Water and dirt thrown out of compressed air collect in this bowl, which hangs under a filter and is taken off by hand for cleaning. From the lower end face of the housing above, it enters a 70.4 mm bore with a 67 × 2 mm O-ring, while a ring nut, 76.5 mm inside with a 70.5 mm lip, is slipped on from below and bears 3 mm under the datum; a drain cock with a G 1/8 stud, 9 mm long and sealed by an 8 × 1.5 mm O-ring, screws in at the bottom on the axis. The filter insert reaches 12 mm down into it, bowl and cock together may reach 175 mm down, supply is up to 20 bar with proof at 30 bar, oil mist is present at 5 to 50 °C, and 3,000 are made a year.

The bowl holds 20 bar for years in oil mist, so I take metal over clear plastic. With a 3 mm wall, polycarbonate would carry 2.0 × 31.75/3 = 21 MPa all that time at up to 50 °C. Aluminium A380 sees 32 MPa at proof and casts well at an even 3 mm.

The wall tapers 0.75° to leave the die and ends in a round bottom, which carries pressure better than a flat one. The flange is 75 mm across and 3 mm thick. Its shear at proof is 11.7 kN/655 mm² = 18 MPa.

The O-ring sits in a groove on the spigot, so it comes away with the bowl and can be checked. The spigot has 0.1 mm of play on each side.

An 8 mm thick boss leaves 5.75 mm of thread behind the cock's O-ring. Its top makes a level floor, and the cock's stud stands only 1 mm above it, so little water stays behind.

The part in OpenSCAD (millimetres):

```openscad
// Filter bowl.

$fn = 180;
EPS = 0.01;

SQUEEZE = 0.2;
SERVICE_SQUEEZE = 0.15;
DRAFT = 0.75;

// ISO 228 G 1/8
DRAIN_PORT_D = 9.73;
DRAIN_RING_BORE = 8;
DRAIN_RING_CORD = 1.5;

BOWL_D = 69.5;
FILTER_BOWL_H = 125;
BOWL_WALL = 3;
BOWL_FLANGE_D = 75;
BOWL_FLANGE_T = 3;
BOWL_SPIGOT_H = 8;
BOWL_RING_BORE = 67;
BOWL_RING_CORD = 2;
BOWL_RING_Z = 2;
DRAIN_BOSS_D = 21;
DRAIN_Z = -127;
DRAIN_FLOOR = 8;

// The room that an O-ring takes.
function gland(bore, cord, squeeze = SQUEEZE) = bore + 2 * (1 - squeeze) * cord;
function width(cord) = 1.5 * cord;
function lead(cord) = 0.4 * cord;

function lean(height, angle = DRAFT) = abs(height) * tan(angle);

SPIGOT_R = gland(BOWL_RING_BORE, BOWL_RING_CORD, SERVICE_SQUEEZE) / 2 - 0.1;
BOWL_RIM = [
    [SPIGOT_R - 0.4, BOWL_SPIGOT_H],
    [SPIGOT_R, BOWL_SPIGOT_H - 1],
    [SPIGOT_R, 0],
    [BOWL_FLANGE_D / 2, 0],
    [BOWL_FLANGE_D / 2, -BOWL_FLANGE_T]
];

function xy(p) = [p[0], p[1]];
function unit(v) = v / norm(v);

// The arc of radius r that rounds the corner b between a and c.
function arc(a, b, c, r) =
    let (
        u = unit(a - b),
        v = unit(c - b),
        half = acos(u * v) / 2,
        centre = b + unit(u + v) * r / sin(half),
        first = b + u * r / tan(half) - centre,
        start = atan2(first[1], first[0]),
        sweep = sign(cross(v, u)) * (180 - 2 * half),
        steps = ceil($fn * abs(sweep) / 360)
    )
    [for (i = [0 : steps]) centre + r * [cos(start + sweep * i / steps), sin(start + sweep * i / steps)]];

// A solid about z from its half section [r, z]; a third number rounds that corner.
module turned(points) {
    n = len(points);
    rotate_extrude()
        polygon([
            for (i = [0 : n - 1])
                let (p = points[i])
                for (q = len(p) == 3
                        ? arc(xy(points[(i + n - 1) % n]), xy(p), xy(points[(i + 1) % n]), p[2])
                        : [p])
                    q
        ]);
}

// The solid between an outline and the axis.
module cored(outline) {
    turned(concat([[0, outline[0][1]]], outline, [[0, outline[len(outline) - 1][1]]]));
}

module groove(root, z, width) {
    turned([[root / 2, z], [root / 2 + 6, z], [root / 2 + 6, z + width], [root / 2, z + width]]);
}

// The room of the female drain thread above z = 0, with the O-ring's seat in front.
module socket(depth) {
    r = gland(DRAIN_RING_BORE, DRAIN_RING_CORD) / 2;
    lead = lead(DRAIN_RING_CORD);
    seat = width(DRAIN_RING_CORD);
    cored([
        [r + lean(lead + EPS, 30), -EPS],
        [r, lead],
        [r, seat],
        [DRAIN_PORT_D / 2, seat],
        [DRAIN_PORT_D / 2, depth + EPS]
    ]);
}

module bowl_casting(height) {
    inside = BOWL_D / 2 - BOWL_WALL;
    end = BOWL_D / 2 - lean(height - BOWL_D / 2) - 0.2;
    difference() {
        cored(concat(BOWL_RIM, [
            [BOWL_D / 2, -BOWL_FLANGE_T, 0.5],
            [BOWL_D / 2 - lean(height - BOWL_FLANGE_T), -height, end]
        ]));
        cored([
            [inside + lean(BOWL_SPIGOT_H + BOWL_FLANGE_T + EPS), BOWL_SPIGOT_H + EPS],
            [inside - lean(height - BOWL_WALL - BOWL_FLANGE_T), BOWL_WALL - height, end - BOWL_WALL]
        ]);
    }
}

module filter_bowl_casting() {
    bowl_casting(FILTER_BOWL_H);
    translate([0, 0, DRAIN_Z])
        cored([[DRAIN_BOSS_D / 2, 0, 1.5], [DRAIN_BOSS_D / 2 + 4, DRAIN_FLOOR]]);
}

difference() {
    filter_bowl_casting();
    groove(BOWL_RING_BORE, BOWL_RING_Z, width(BOWL_RING_CORD));
    translate([0, 0, DRAIN_Z])
        socket(DRAIN_FLOOR);
}
```
